Hold down a small starter battery on the floor of a vibrating engine bay.

- Battery: 151 long, 65 wide, 94 high, 2.7 kg. Its two posts stand on top, 60 from the middle along its length.
- A 5 mm foam pad goes between battery and holder, to be squeezed to 3.5.
- Two M6 nuts are fixed in the floor, 46 to each side of the battery's middle, across its width. Screws go in from above.
- A frame rail stands 57 from the middle on one side.
- Bumps lift the battery with up to 5 g.
- The posts wear insulating boots, but the fitted holder must stay well clear of them.
- Quick to remove with one key.

200 a year.

The posts sit near the battery's ends, so the holder crosses its middle. It is a strap only 25 mm wide, which leaves about 41 mm to each post.

It is bent from S235 flat strip, 1.5 mm thick, with four bends, then drilled in a jig and zinc plated. No cutting of an outline is needed.

Inside, it measures 66 mm across, 0.5 mm more than the battery on each side. It is 97.5 mm high: 94 for the battery and 3.5 for the squeezed foam. The feet come down on the floor, so the screws can be tightened fully and the foam alone sets the pressure.

At 5 g the battery pulls with 132 N, 66 N a leg. The screw stands 11.5 mm from the leg, which bends the foot with 0.76 N m, or 81 MPa. The feet end at 55 mm, just short of the rail. Their holes are 6.6 mm.

The part in OpenSCAD (millimetres):

```openscad
// Starter strap. Lies across the battery's middle, far from both posts.

$fn = 96;
eps = 0.01;

SKIN = 1.5;
SKIN_R = 2;
CLEAR = 6.6;  // M6
STARTER_BATTERY = [151, 65, 94];
BATTERY_PAD = [50, 24, 3.5];  // 5 mm foam as it is squeezed; it takes up the battery's tolerance in height

STARTER_HALF = STARTER_BATTERY.y / 2 + 0.5;
STARTER_SCREW = STARTER_BATTERY.y / 2 + 13.5;
WIDTH = 25;

half = STARTER_HALF;
h = STARTER_BATTERY.z + BATTERY_PAD.z;

function unit(v) = v / norm(v);
function left(w) = [-w.y, w.x];

// The arc round corner b, on the side of the sheet that lies e to the left of the line.
function bend(a, b, c, t, r, e) =
    let (
        u = unit(b - a),
        v = unit(c - b),
        turn = atan2(cross(u, v), u * v),
        d = turn > 0 ? r + t : -r,
        centre = b + (left(u) + left(v)) * d / (1 + u * v),
        n = ceil($fn * abs(turn) / 360)
    )
    [for (i = [0:n])
        let (q = turn * i / n)
        centre + (e - d) * (left(u) * cos(q) - u * sin(q))];

// One side of the sheet, e to the left of the line.
function side(points, t, r, e) =
    let (last = len(points) - 1)
    concat(
        [points[0] + e * left(unit(points[1] - points[0]))],
        [for (k = [1:last - 1])
            each bend(points[k - 1], points[k], points[k + 1], t, r, e)],
        [points[last] + e * left(unit(points[last] - points[last - 1]))]
    );

// The section of a folded sheet: t thick to the left of the line through points, with inner radius r.
module folded(points, t, r) {
    line = side(points, t, r, 0);
    other = side(points, t, r, t);
    polygon(concat(line, [for (i = [len(other) - 1:-1:0]) other[i]]));
}

// A folded sheet of that section, reaching half its width to each side of the YZ plane.
module fold(points, t, r, width) {
    rotate([90, 0, 90])
        linear_extrude(height = width, center = true)
            folded(points, t, r);
}

difference() {
    fold([
        [-STARTER_SCREW - 9, 0],
        [-half, 0],
        [-half, h],
        [half, h],
        [half, 0],
        [STARTER_SCREW + 9, 0]
    ], SKIN, SKIN_R, WIDTH);

    for (v = [-STARTER_SCREW, STARTER_SCREW])
        translate([0, v, -eps])
            cylinder(d = CLEAR, h = SKIN + 2 * eps);
}
```
